A robot's cable trunk, 40 mm thick, comes up through the middle of its turret and divides there. I need a stand that holds it and its two branches.

Measure from the turret's top pad, on the vertical axis. The pad is flat from 52 to 132 mm ahead of the axis and 130 mm wide. It has two M8 threads, 13 mm deep, 100 mm ahead and 35 mm to either side. The clips are bought, with one M6 screw each, and must be screwed to a face 62 mm ahead of the axis that looks back at it. The trunk's clip is 290 mm up and 29 mm to the right. The branch clips are 270 mm up and 90 mm to each side. Below the clips the branches need free space at the sides.

The trunk twists 180° each way as the robot turns, and tugs at its clip. We build 400 robots a year, and fit the clips after the cables are laid.

All three clips share one upright face and the screws share one level pad, so an angle with one bend is enough. The foot runs 60 mm forward from the clip face and stays inside the pad. Two 9 mm holes take the M8 screws.

The upright is 120 mm wide, as wide as the foot, to resist the trunk's twist. Only at the top does it spread into two wings, 114 mm to each side, so the space beside it stays free for the branches. It ends 302 mm above the pad, 12 mm past the trunk clip's screw.

I choose 6.35 mm S235. It carries the M6 threads itself, so nobody has to hold nuts behind laid cables. The outline is laser-cut, bent round a 10 mm inside radius, then drilled and tapped in a jig, which places the holes true to the bend. Zinc plating protects the threads too.

The part in build123d (millimetres):

```python
"""Cable bridge. X across the turret, to its left, Y up, Z forward.

The turret's pad lies at Y = 410, and the clip face at Z = 0, 62 mm ahead of the vertical axis.
"""

from collections import namedtuple
from build123d import *

END_MILL = 15.875
PITCH = {3: 0.5, 4: 0.7, 5: 0.8, 6: 1, 8: 1.25, 10: 1.5, 12: 1.75, 16: 2, 20: 2.5}
CLEAR = {3: 3.4, 4: 4.5, 5: 5.5, 6: 6.6, 8: 9, 10: 11, 12: 13.5, 16: 17.5, 20: 22}
SHEET = 6.35
FLIP = Rot(180, 0, 0)
UP = Rot(-90, 0, 0)
DOWN = Rot(90, 0, 0)
AHEAD = Rot(0, 90, 0)


def lift(seat, z):
    return seat * Pos(0, 0, z)


TRUNK_OFF = 29
S_PAD = 410
BRIDGE_FOOT = [Pos(100, S_PAD, z) * UP for z in (-35, 35)]
BRIDGE_X, BRIDGE_TRUNK, BRIDGE_WING = 62, 700, (90, 680)


def turned(profile, at=Location()):
    """A solid of revolution from its half section (r, z)."""
    with BuildPart() as body:
        with BuildSketch(Plane(at * DOWN)):
            Polygon(*profile, align=None)
        revolve(axis=Axis(at.position, Plane(at).z_dir))
    return body.part


def tube(d, bore, z0, z1, at=Location()):
    return turned([(bore / 2, z0), (d / 2, z0), (d / 2, z1), (bore / 2, z1)], at)


def block(size, z0, z1, at=Location(), r=0):
    with BuildPart() as bar:
        with BuildSketch(Plane(lift(at, z0))):
            RectangleRounded(*size[:2], r) if r else Rectangle(*size[:2])
        extrude(amount=z1 - z0)
    return bar.part


Cut = namedtuple("Cut", "kind at d depth inner lead", defaults=[0])


def drilled(seats, d, depth):
    return [Cut("drill", seat, d, depth, 0) for seat in seats]


def tapped(seats, m, depth):
    return [Cut("tap", seat, m, depth, round(m - PITCH[m] + 0.01, 1)) for seat in seats]


def pilot_depth(cut):
    return cut.depth + (3 * PITCH[cut.d] if cut.kind == "tap" else 0)


def cutter(cut):
    r, deep = cut.d / 2, pilot_depth(cut)
    if cut.kind in ("flat", "pocket"):
        return block((cut.d, cut.inner), 0, cut.depth + 1, cut.at, END_MILL / 2)
    if cut.kind == "side":
        return block((END_MILL, cut.inner), -r, r, lift(cut.at, END_MILL / 2) * AHEAD, END_MILL / 2 - 0.01)
    if cut.kind in ("face", "sink"):
        return tube(cut.d, 0, 0, cut.depth + 1, cut.at)
    if cut.kind == "groove":
        return tube(cut.d + cut.inner, cut.d - cut.inner, -deep, 0, cut.at)
    if cut.lead:
        return turned([(0, -deep), (r, -deep), (r, -cut.lead), (r + cut.lead, 0), (0, 0)], cut.at)
    if cut.kind in ("bore", "drill", "ream"):
        return tube(cut.d, 0, -deep, 0, cut.at)
    return turned([(0, -deep), (cut.inner / 2, -deep), (cut.inner / 2, -cut.depth), (r, -cut.depth), (r, 0), (0, 0)], cut.at)


def machine(cuts):
    """Takes the features out of the piece that is being built."""
    for kind in ("face", "flat", "pocket", "side", "bore", "groove", "sink", "drill", "ream", "tap"):
        if tools := [cutter(cut) for cut in cuts if cut.kind == kind]:
            add(tools, mode=Mode.SUBTRACT)


def cut_plate(outline, thick, holes=(), windows=(), r=3, cuts=()):
    """outline: corners, or a rectangle's size; holes: (places, diameter); windows: (x, y, wide, high)."""
    with BuildPart() as plate:
        with BuildSketch() as blank:
            Polygon(*outline, align=None) if len(outline) > 2 else Rectangle(*outline)
            if r:
                fillet(blank.vertices(), r)
            for places, d in holes:
                with Locations(*places):
                    Circle(d / 2, mode=Mode.SUBTRACT)
            for x, y, wide, high in windows:
                with Locations((x, y)):
                    RectangleRounded(wide, high, 5, mode=Mode.SUBTRACT)
        extrude(amount=thick, dir=(0, 0, 1))
        machine(cuts)
    return plate.part


def bridge_outline(bottom):
    wing, high = BRIDGE_WING
    half = [(60, bottom), (60, high - 35), (wing + 24, high - 12), (wing + 24, high + 12), (50, BRIDGE_TRUNK + 12)]
    return half + [(-x, y) for x, y in half[::-1]]


BEND = 10
BRIDGE_LEG = 60
BRIDGE_CLIPS = [Pos(-TRUNK_OFF, BRIDGE_TRUNK) * Rot(0, 180, 0), Pos(-BRIDGE_WING[0], BRIDGE_WING[1]) * FLIP, Pos(*BRIDGE_WING) * Rot(0, 180, 0)]
BRIDGE_CUTS = tapped(BRIDGE_CLIPS, 6, 9) + drilled([lift((Pos(BRIDGE_X, 0) * AHEAD).inverse() * p, SHEET) for p in BRIDGE_FOOT], CLEAR[8], SHEET + 1)

with BuildPart() as bridge:
    add(cut_plate(bridge_outline(S_PAD + 20), SHEET, r=0))
    with BuildSketch(Plane.YZ) as bend:
        Polygon((S_PAD, 0), (S_PAD + 20, 0), (S_PAD + 20, SHEET), (S_PAD + SHEET, SHEET), (S_PAD + SHEET, BRIDGE_LEG), (S_PAD, BRIDGE_LEG), align=None)
        for inset in (0, SHEET):
            fillet(bend.vertices().sort_by_distance((S_PAD + inset, inset))[0], BEND + SHEET - inset)
    extrude(amount=60, both=True)
    machine(BRIDGE_CUTS)

result = bridge.part
```
